In a servo's reduction train, this compound gear spins at up to 2,950 rpm on a fixed 1.2 mm steel pin. Heights are from its underside. A brass pinion of 7 teeth, module 0.3, 2.9 mm over the tips, drives it at 6.8 mm centres, between −0.35 and 0.95 mm; the gear must turn 5.43 times slower. It drives an acetal wheel of 47 teeth, module 0.25, 11.95 mm over the tips, at 7.2 mm centres, between 1.25 and 3.15 mm, and slows it 4.27 to 1. All teeth have a 20 degree pressure angle. Another gear on the same pin begins at 3.6 mm. Torque is 9.5 mN m at stall and 12.3 mN m in a knock. The train is greased, and 200,000 are made a year.

The ratios fix 38 teeth on the wheel and 11 on the pinion. Both are moulded in one piece, with teeth and bore in the same mould half so that they run true to each other.

Loads are light: 9.5 / 1.37 = 7 N on the pinion's teeth at stall. Plain nylon carries that, and it is unlike both brass and acetal, which favours low wear. The margin is thin, though: root stress is estimated at 29 MPa, against 30 allowed, and has to be tested.

The wheel's face is 0.8 mm, which leaves 0.45 mm below the acetal wheel that overlaps it. The pinion runs on to 3.53 mm and covers the acetal wheel's full face. Its end is also the thrust face toward the gear above.

The 1.24 mm bore gives 0.04 mm of play and leaves 0.54 mm under the pinion's teeth. Three gates in a ring fill the wheel evenly, sunk 0.2 mm so that their stubs can't rub.

The model, in CadQuery:

```python
"""First gear."""

from math import acos, cos, degrees, pi, radians, sin, tan
import cadquery as cq


class Stage:
    def __init__(self, module, pinion, wheel, centres, face, shift, pinion_tip_d, wheel_tip_d, backlash):
        self.module = module
        self.pinion = pinion
        self.wheel = wheel
        self.centres = centres
        self.face = face
        self.shift = shift
        self.pinion_tip_d = pinion_tip_d
        self.wheel_tip_d = wheel_tip_d
        self.backlash = backlash


LEAD_IN = 0.3
MOTOR_L = 15
MOTOR_REAR_Z = 1.4
STAGE_1 = Stage(0.3, 7, 38, 6.8, 0.8, 0.5, 2.9, 11.85, 0.03)
STAGE_2 = Stage(0.25, 11, 47, 7.2, 1.9, 0.25, 3.4, 11.95, 0.025)
PRESSURE_ANGLE, TIP_CLEARANCE, ROOT_RISE = 20, 0.25, 0.5  # the last two in modules
FACE_ROOM = 0.25
END_PLAY = 0.2  # in all on each shaft
WHEEL_GAP = 0.45  # between wheels that overlap; end play and rocking leave 0.1 of it
GATES, GATE_WELL_D, GATE_WELL_H = 3, 1.4, 0.2  # each gear is fed through a ring of pin gates, sunk where a face runs
GEAR_1_GATE_R = 2.4
PIN_A_D = 1.2
BORE_PLAY = 0.04
BORE_A_D = PIN_A_D + BORE_PLAY
DECK_T = 0.8
UNDER_DECK_Z = MOTOR_REAR_Z + MOTOR_L
DECK_Z = UNDER_DECK_Z + DECK_T
GEAR_1_Z = DECK_Z + FACE_ROOM
GEAR_2_Z = GEAR_1_Z + STAGE_1.face + WHEEL_GAP
GEAR_3_Z = GEAR_2_Z + STAGE_2.face + WHEEL_GAP
GEAR_1_H = GEAR_3_Z - END_PLAY / 3 - GEAR_1_Z


def polar(r, angle):
    return r * cos(radians(angle)), r * sin(radians(angle))


def involute(angle):
    return tan(angle) - angle


def teeth(z, module, count, shift, tip_d, root_d, backlash=0.0):
    """Involute spur teeth with round roots, the first one on +X."""
    alpha = radians(PRESSURE_ANGLE)
    base, root, tip = module * count / 2 * cos(alpha), root_d / 2, tip_d / 2
    at_base = (pi / 2 + 2 * shift * tan(alpha) - backlash / module) / count + involute(alpha)
    foot = max(base, root + ROOT_RISE * module)
    radii = (foot, foot + 0.45 * (tip - foot), tip)
    flank = [(r, degrees(at_base - involute(acos(base / r)))) for r in radii]
    step, foot_angle = 360 / count, flank[0][1]
    gear = cq.Workplane("XY", origin=(0, 0, z)).moveTo(*polar(foot, -foot_angle))
    for k in range(count):
        mid = k * step
        rise = [polar(r, mid - a) for r, a in flank]
        fall = [polar(r, mid + a) for r, a in flank]
        gear = (
            gear.threePointArc(rise[1], rise[2])
            .lineTo(*fall[2])
            .threePointArc(fall[1], fall[0])
            .threePointArc(polar(root, mid + step / 2), polar(foot, mid + step - foot_angle))
        )
    return gear.close()


def root_d(stage, mate_tip_d):
    return 2 * (stage.centres - TIP_CLEARANCE * stage.module) - mate_tip_d


def pinion_teeth(z, stage):
    return teeth(z, stage.module, stage.pinion, stage.shift, stage.pinion_tip_d, root_d(stage, stage.wheel_tip_d))


def wheel_teeth(z, stage):
    """The wheel takes the shift that the centres leave, and all the backlash."""
    alpha, count = radians(PRESSURE_ANGLE), stage.pinion + stage.wheel
    working = acos(stage.module * count / 2 * cos(alpha) / stage.centres)
    shift = count * (involute(working) - involute(alpha)) / (2 * tan(alpha)) - stage.shift
    return teeth(z, stage.module, stage.wheel, shift, stage.wheel_tip_d, root_d(stage, stage.pinion_tip_d), stage.backlash)


def gate_wells(z, r):
    """Sunk into the face at z, so that the stubs of the gates stay below it."""
    return (
        cq.Workplane("XY", origin=(0, 0, z))
        .polarArray(r, 0, 360, GATES)
        .circle(GATE_WELL_D / 2)
        .extrude(GATE_WELL_H)
    )


bore = (
    cq.Workplane("XZ")
    .polyline([
        (0, 0),
        (BORE_A_D / 2 + LEAD_IN, 0),
        (BORE_A_D / 2, LEAD_IN),
        (BORE_A_D / 2, GEAR_1_H),
        (0, GEAR_1_H),
    ])
    .close()
    .revolve(360, (0, 0), (0, 1))
)

result = (
    wheel_teeth(0, STAGE_1)
    .extrude(STAGE_1.face)
    .union(pinion_teeth(STAGE_1.face, STAGE_2).extrude(GEAR_1_H - STAGE_1.face))
    .cut(bore)
    .cut(gate_wells(0, GEAR_1_GATE_R))
)
```
